Design the spindle that carries a glass code disc in an optical encoder.

Along the axis, from the encoder's mounting face and positive to the rear: a drive hub, bored 10 H7 with a flat 4.5 mm from the axis, sits from -3.5 to -0.5 and is pressed on until it meets a loose spacer ring. Two 6801 bearings (bore 12) sit at 1 to 6 and 7.5 to 12.5, with a second loose spacer ring between their inner rings. From 12.5 to 13.7 the spindle passes a fixed lip with a 17 mm hole. The disc, 1 mm thick with a 10 mm bore, lies with its front face at 15.5 and is glued; it must be centred by its printed track, not by its bore. A circuit board closes the space at 23.

It turns at 3000 rpm and passes 0.05 N m at most. Run-out of the disc spoils the signal. 20,000 a year.

Run-out decides the order of work. The spindle is turned from 303 stainless, which cuts cleanly and does not rust near the optics. The disc's seat is then turned with the part held by its journal, so that it is square to the bearings' axis.

The journal is 12.005 mm, for a light press in both bearings. A 14.5 mm neck behind it stops the rear inner ring and clears the lip by 1.25 mm all round. The seat is 20 mm across, which gives the glue a ring 5 mm wide. The nose through the disc is 9.8 mm, so the disc can be shifted 0.1 mm each way until its track runs true.

The hub's seat is 10.03 mm, with a flat 4.48 mm out. It runs 0.3 mm past the hub, so the hub bears on the spacer ring and clamps the inner rings, not on a shoulder.

The part in CadQuery (millimetres):

```python
"""Encoder shaft."""

import cadquery as cq

FRONT_L = 25
STACK_L = 35
TERMINAL_L = 19
REAR_L = 24
S_STACK = FRONT_L
S_TERMINAL = S_STACK + STACK_L
S_REAR = S_TERMINAL + TERMINAL_L
S_ENCODER = S_REAR + REAR_L
LEAD_IN = 0.5
ENCODER_BEARING = (12, 21, 5)
HUB_FLAT = 4.5
FLAT_PLAY = 0.02
PRESS = 0.03
SEAT_FIT = 0.005
COUPLING_L = 10
HUB_BORE = 10
HUB_T = 3
FLOAT = 0.3
S_SLIDER = 92.2
S_ENCODER_HUB = S_SLIDER + COUPLING_L - HUB_T + FLOAT
BEARINGS_FROM = 1
SPACER_L = 1.5
BEARINGS_TO = BEARINGS_FROM + 2 * ENCODER_BEARING[2] + SPACER_L
DISC_AT = 15.5
DISC_SEAT_D = 20
DISC_SEAT_T = 1.3
NECK_D = 14.5
NOSE_L = 2.5
FAR = 70  # beyond every corner


def shaft_flat(flat, z0, z1):
    """What the mill takes from a seat, to suit the flat in a bore."""
    return (
        cq.Workplane("XY")
        .box(FAR, 2 * FAR, z1 - z0, centered=(False, True, False))
        .translate((flat - FLAT_PLAY, 0, z0))
    )


def step_up(r, z, edge=LEAD_IN):
    return [(r - edge, z), (r, z + edge)]


def step_down(r, z, edge=LEAD_IN):
    return [(r, z - edge), (r - edge, z)]


R_HUB = (HUB_BORE + PRESS) / 2
ENCODER_TIP = S_ENCODER_HUB - S_ENCODER
R_JOURNAL, R_NOSE = (ENCODER_BEARING[0] + SEAT_FIT) / 2, (HUB_BORE - 0.2) / 2  # the disc has room to be centred by its track
JOURNAL_FROM = ENCODER_TIP + HUB_T + 0.3  # the hub bears on the spacer ring, not on this shoulder
ENCODER_SHAFT_FRONT = [
    *step_up(R_HUB, ENCODER_TIP, 0.3),
    (R_HUB, JOURNAL_FROM),
    *step_up(R_JOURNAL, JOURNAL_FROM, 0.3),
    (R_JOURNAL, BEARINGS_TO),
    (NECK_D / 2, BEARINGS_TO),
    (NECK_D / 2, DISC_AT - DISC_SEAT_T),
    *step_up(DISC_SEAT_D / 2, DISC_AT - DISC_SEAT_T, 0.3),
]
ENCODER_SHAFT_REAR = [(DISC_SEAT_D / 2, DISC_AT), (R_NOSE, DISC_AT), *step_down(R_NOSE, DISC_AT + NOSE_L, 0.3)]

result = (
    cq.Workplane("XZ")
    .polyline([(0, ENCODER_TIP), *ENCODER_SHAFT_FRONT, *ENCODER_SHAFT_REAR, (0, DISC_AT + NOSE_L)])
    .close()
    .revolve(360, (0, 0, 0), (0, 1, 0))
    .cut(shaft_flat(HUB_FLAT, ENCODER_TIP, JOURNAL_FROM))
)
```
